Four of these close the corners of a robot arm's square base shell and tie its panels into a stiff box, which passes an overturning moment of 4.2 N m down to the foot. Take the base's axis and the table as datum. Two panels, 2 mm thick and 63.6 mm wide, meet the corner at right angles, their inner faces 50.5 mm from the axis. M2.5 screws come through each, 26.5 mm from its centre line, at heights of 11 and 47 mm. The foot's top is at 3 mm. The deck lies between 53 and 55 mm, its corner cut 55.8 mm out on the diagonal. Bends inside the panels fill the heights below 7 and above 51 mm. Outside, table screw heads come in to 60.1 mm on the diagonal. The yearly need is 6,000.

One strip with two 45° bends makes both the visible facet and a flange behind each panel. It is laser-cut from 5052, folded, tapped and anodised. I use 2.5 mm sheet because the M2.5 threads are cut straight into it: at 0.45 mm pitch they get 5.6 turns, so no loose nuts are needed behind a closed corner.

The facet's outer face is 59 mm from the axis. That leaves 1.1 mm to the table screws' heads, and 0.7 mm between its inner face and the deck's corner.

Each flange is 11 mm long, with its holes 4.6 mm from the free edge. The flanges run only from 7.5 to 50.5 mm in height, 0.5 mm clear of the panels' inside bends. The facet between them runs from 3.3 to 55 mm, so it closes the corner flush with the deck and stays 0.3 mm off the foot.

CAD program (build123d, mm):

```python
"""Corner post. A corner facet of the base, facing +x, with a tapped flange behind each neighbouring panel."""

import math
from build123d import *

SHEET = 2
PLATE = 3
STOUT = 2.5
SHELL = 105
DECK_Z = 55
FOOT_GAP = 0.3
PANEL_SCREWS = (53, 36)
PANEL_THREAD = 2.5
PANEL_MID_Z = 29
POST_FACE = 59
POST_FLANGE = 11
POST_STEP = 4.5
WALL_X = SHELL / 2 - SHEET
UP = (Align.CENTER, Align.CENTER, Align.MIN)
SIDES = (-1, 1)


def strip(line, t):
    """Section of a folded strip: the line is one of its faces, and the metal lies to the left of it."""
    points = [Vector(*p) for p in line]
    runs = [(b - a).normalized() for a, b in zip(points, points[1:])]
    lefts = [Vector(-r.Y, r.X) for r in runs]
    other = [p + (a + b) * (t / (1 + a.dot(b))) for p, a, b in zip(points, lefts[:1] + lefts, lefts + lefts[-1:])]
    with BuildSketch() as section:
        Polygon(*points, *other[::-1], align=None)
        for p, q, a, b in zip(points[1:], other[1:], runs, runs[1:]):
            outside, inside = (p, q) if a.cross(b).Z > 0 else (q, p)
            fillet(section.vertices().sort_by_distance(inside)[0], t)
            fillet(section.vertices().sort_by_distance(outside)[0], 2 * t)
    return section.sketch


def bend_reach(t):
    """From the corner of a 45 degree fold to its flat."""
    return 2 * t * math.tan(math.radians(22.5))


POST_HALF = WALL_X * math.sqrt(2) - POST_FACE
POST_WALLS = [(s, Plane(Rot(0, 0, s * 45) * Plane.YZ.offset(WALL_X).location)) for s in SIDES]

run = POST_FLANGE / math.sqrt(2)
section = strip([(POST_FACE - run, -POST_HALF - run), (POST_FACE, -POST_HALF), (POST_FACE, POST_HALF), (POST_FACE - run, POST_HALF + run)], STOUT)
with BuildPart() as post:
    extrude(Plane.XY.offset(PLATE + POST_STEP) * section, amount=DECK_Z - PLATE - 2 * POST_STEP)
    with Locations((POST_FACE - STOUT / 2, 0, PLATE + FOOT_GAP)):
        Box(STOUT, 2 * (POST_HALF - bend_reach(STOUT)), DECK_Z - PLATE - FOOT_GAP, align=UP)
    for side, wall in POST_WALLS:
        with BuildSketch(wall):
            with Locations((-side * PANEL_SCREWS[0] / 2, PANEL_MID_Z)), GridLocations(1, PANEL_SCREWS[1], 1, 2):
                Circle(PANEL_THREAD / 2)
        extrude(amount=-STOUT, mode=Mode.SUBTRACT)

result = post.part
```
